Hold a depth camera in a robot's chest cover, and finish the hole around it neatly. 300 a year, indoors.

The camera is a slot shape, 90 × 25 mm and 25 deep, 75 g, with M3 threads 45 mm apart in its back and a lead from the middle of the back. Datum: centre of its front face. It looks 14 degrees upward. The cover leans back 11 degrees, is slightly crowned, 3 mm thick, and its outer skin passes 2 mm ahead of the datum; its surface comes as a file.

The cover's opening is a slot 108 wide and 34 high, as seen and cut along a line 45 degrees above horizontal that passes 5 mm ahead of the datum. The camera sees widely, so nothing may crowd its view. An electronics case stands 36 mm behind the datum.

Camera, cover and opening each have their own angle, so one printed nylon piece joins them, painted grey. A mould for these directions would need slides, which 300 a year do not repay.

A flange 1.6 mm thick reaches 6 mm past the opening and is bonded behind the cover, so no fastener shows. Inside it a rim fills the opening with a 0.3 mm gap and stands 0.4 mm proud.

The pocket is 90.6 × 25.6 mm with 1.5 mm walls, square to the camera's own axis. From the camera's face the opening widens at 40 degrees on every side to keep the view free. The pocket's back is 3 mm thick, with two 3.4 mm holes for the camera's screws and a 14 mm hole for the lead. It ends 28 mm behind the face, clear of the electronics.

The model, in CadQuery:

```python
"""Camera surround, drawn where it sits in the robot: the origin is on the floor, z is up and the front faces -y.
The datum, the centre of the camera's front face, is at (0, -260.1, 612.8)."""

import math
import cadquery as cq

SKIN = 3  # wall of the formed covers
BOND = 0.1
CHEST_PLANE = cq.Plane((0, 0, 0), (1, 0, 0), (0, -1, 1))
CHEST_S0, CHEST_STEP, CHEST_BREAK = -40, 120, 6
CHEST = ((355, 9, 103, 34), (477, 8, 107, 41), (584, 7, 119, 50), (661, 6, 141, 54), (699, 4, 172, 56),
         (693, 4, 203, 56), (645, 3, 210, 56), (561, 3, 188, 57), (455, 3, 142, 56))
CAMERA_PLANE = cq.Plane((0, -265, 614), (1, 0, 0), (0, -0.97, 0.24))
CAMERA_WINDOW, CAMERA_FACE = (108, 34), (90, 25)


def bends_of(rows):
    """Second derivatives of the natural cubic spline through evenly spaced rows."""
    bend = [[0.0] * len(rows[0]) for _ in rows]
    for _ in range(25):
        for k in range(1, len(rows) - 1):
            bend[k] = [(6 * (a - 2 * b + c) - p - q) / 4 for a, b, c, p, q in zip(*rows[k - 1:k + 2], bend[k - 1], bend[k + 1])]
    return bend


CHEST_BENDS = bends_of(CHEST)


def between(rows, bend, t):
    """The row at place t on that spline."""
    k = min(max(int(t), 0), len(rows) - 2)
    f = t - k
    return tuple(a + (b - a) * f - f * (1 - f) * ((2 - f) * p + (1 + f) * q) / 6 for a, b, p, q in zip(rows[k], rows[k + 1], bend[k], bend[k + 1]))


def chest_point(x, s):
    high, crown, half, fall = between(CHEST, CHEST_BENDS, (s - CHEST_S0) / CHEST_STEP)
    bevel = sum(math.hypot(over, CHEST_BREAK) + over for over in (x - half, -x - half)) / 2
    return CHEST_PLANE.toWorldCoords((x, s, high - crown * (x / 100) ** 2 - fall / 100 * bevel))


def normal_of(point, u, v):
    return (point(u + 0.1, v) - point(u - 0.1, v)).cross(point(u, v + 0.5) - point(u, v - 0.5)).normalized()


def skin(point, sections, out, inward):
    """A smooth face through sections of a surface, moved out along its normals, and all that lies behind it."""
    net = [[point(u, v) + normal_of(point, u, v) * out for u, v in section] for section in sections]
    return cq.Solid.extrudeLinear(cq.Face.makeSplineApprox(net, tol=0.04, minDeg=3, maxDeg=3), inward)


def breast(out=0.0):
    """All that lies under the chest and its bevels, grown by out."""
    sections, right = [], (35, 70, 100, 122, 136, 145, 155, 164, 178, 200, 230, 275, 320)
    for s in range(CHEST_S0, 921, 40):
        shift = between(CHEST, CHEST_BENDS, (s - CHEST_S0) / CHEST_STEP)[2] - 150
        sections.append([(x + shift * math.sin(x * math.pi / 320), s) for x in (*(-x for x in right[::-1]), 0, *right)])
    return skin(chest_point, sections, out, CHEST_PLANE.zDir * -650)


SIDES = (1, -1)  # left, right
CLEAR = {3: 3.4, 4: 4.5, 5: 5.5, 6: 6.6, 8: 9}  # ISO 273 medium

CAMERA_SINK, CAMERA_DEPTH, CAMERA_HOLES = 5, 25, 45


def layer(grow, out):
    """The camera window, grown by grow, filled up to the chest surface moved by out."""
    centre = CHEST_PLANE.toLocalCoords(CAMERA_PLANE.origin)
    return (
        cq.Workplane(CHEST_PLANE)
        .workplane(offset=540)
        .center(centre.x, centre.y)
        .slot2D(CAMERA_WINDOW[0] + 2 * grow, CAMERA_WINDOW[1] + 2 * grow)
        .extrude(200)
        .intersect(breast(out))
    )


def camera_room(wall):
    """The camera's pocket and the bevel in front of it, grown by wall."""
    back, front = ([size + grow + 2 * wall for size in CAMERA_FACE] for grow in (0.6, 14))
    sunk = cq.Workplane(CAMERA_PLANE).workplane(offset=-CAMERA_SINK)
    pocket = sunk.slot2D(*back).extrude(-CAMERA_DEPTH - 2 * wall)
    bevel = (  # bevel round the camera
        cq.Workplane(CAMERA_PLANE)
        .workplane(offset=-CAMERA_SINK)
        .slot2D(*back)
        .workplane(offset=CAMERA_SINK + 3)
        .slot2D(*front)
        .loft()
    )
    return bevel.union(pocket)


# the flange is bonded behind the chest
surround = layer(6, -SKIN - BOND).union(layer(-0.3, 0.4)).cut(breast(-SKIN - BOND - 1.6))
surround = surround.union(camera_room(1.5).intersect(breast(-1))).cut(camera_room(0))

screws = (
    cq.Workplane(CAMERA_PLANE)
    .workplane(offset=-CAMERA_SINK - CAMERA_DEPTH - 3)
    .pushPoints([(side * CAMERA_HOLES / 2, 0) for side in SIDES])
    .circle(CLEAR[3] / 2)
    .extrude(4)
)
cable = cq.Workplane(CAMERA_PLANE).circle(14 / 2).extrude(-40)

result = surround.cut(screws).cut(cable)
```
